This gear takes the torque of a bronze worm wheel and passes it to an idler. Heights are from the wheel's underside.

- Turns on a fixed 2.5 mm pin, greased, at up to about 370 rpm both ways.
- Wheel: coaxial, teeth from 0 to 5 mm; its hub may be 9 mm across.
- Worm: 9.5 mm across, axis at height 2.5 mm, passing 9.67 mm from the pin. Nothing may touch it.
- Idler: 17 teeth, module 0.6, 20 degrees, axis 11.1 mm away, teeth from 6.6 to 17.2 mm.
- A 0.5 mm washer and the cover's face at 11.4 mm limit it above, with 0.3 mm of play.
- Torque: 260 N mm at peak, 1,370 N mm in a short stall.
- 200,000 a year.

An 11.1 mm centre distance with a 17-tooth idler of module 0.6 gives 20 teeth. I press and sinter the part in steel, because teeth and drive come out of one die, and then harden it.

The tips reach 6.6 mm from the pin, over the worm. Starting the teeth at 6.6 mm height leaves 0.4 mm to the worm; at 5 mm they would hit it. Below them a hexagon, 5.4 mm across flats, fills the wheel's bore and carries the torque on its flats. Its corners are rounded to 1.2 mm, and 1.4 mm of wall stays round the 2.53 mm bore.

The teeth are 4 mm wide, which ends them at 10.6 mm and leaves the play asked for. In a stall they see 228 N, or 228/(4 x 0.6 x 0.32) = 300 MPa: acceptable as a rare event in hardened sintered steel, not as a duty.

The model, in CadQuery:

```python
"""Wheel pinion."""

from math import acos, cos, degrees, hypot, pi, radians, sin, tan
import cadquery as cq

PRESSURE_ANGLE, BACKLASH = 20, 0.07  # each tooth is thinned by BACKLASH modules
WHEEL_L = 6.6
HEX_AF = 5.4
HEX_R = 1.2
SPUR_M = 0.6
PINION_TEETH = 20
PINION_W = 4
WHEEL_PIN = (2.5, 18)
GEAR_PLAY = 0.03


def polar(r, angle):
    return r * cos(radians(angle)), r * sin(radians(angle))


def gear(module, teeth, width):
    """Involute teeth, the first centred on +x."""
    pitch_r, alpha = module * teeth / 2, radians(PRESSURE_ANGLE)
    base, root, tip = pitch_r * cos(alpha), pitch_r - 1.25 * module, pitch_r + module

    def half_angle(r):
        roll = acos(min(1, base / r))
        return degrees((pi / 2 - BACKLASH) / teeth + tan(alpha) - alpha - tan(roll) + roll)

    start = max(base, root + 0.4 * module)
    radii = [start + (tip - start) * (k / 4) ** 1.5 for k in range(5)]
    flank = [(r, half_angle(r)) for r in radii]
    foot, pitch = half_angle(start), 360 / teeth

    outline = cq.Workplane("XY").moveTo(*polar(root, -foot))
    for k in range(teeth):
        axis = k * pitch
        rising = [polar(r, axis - a) for r, a in flank]
        falling = [polar(r, axis + a) for r, a in reversed(flank)]
        outline = (
            outline.lineTo(*rising[0])
            .spline(rising[1:], includeCurrent=True)
            .threePointArc(polar(tip, axis), falling[0])
            .spline(falling[1:], includeCurrent=True)
            .lineTo(*polar(root, axis + foot))
            .threePointArc(polar(root, axis + pitch / 2), polar(root, axis + pitch - foot))
        )
    return (
        outline.close()
        .extrude(width)
        .edges("|Z")
        .filter(lambda e: abs(hypot(e.Center().x, e.Center().y) - root) < 0.001)
        .fillet(0.3 * module)
    )


hexagon = (
    cq.Workplane("XY")
    .polygon(6, HEX_AF / cos(pi / 6))
    .extrude(WHEEL_L)
    .edges("|Z")
    .fillet(HEX_R)
)

pinion = (
    hexagon.union(gear(SPUR_M, PINION_TEETH, PINION_W).translate((0, 0, WHEEL_L)))
    .faces(">Z")
    .workplane(origin=(0, 0, 0))
    .hole(WHEEL_PIN[0] + GEAR_PLAY)
)

result = pinion
```
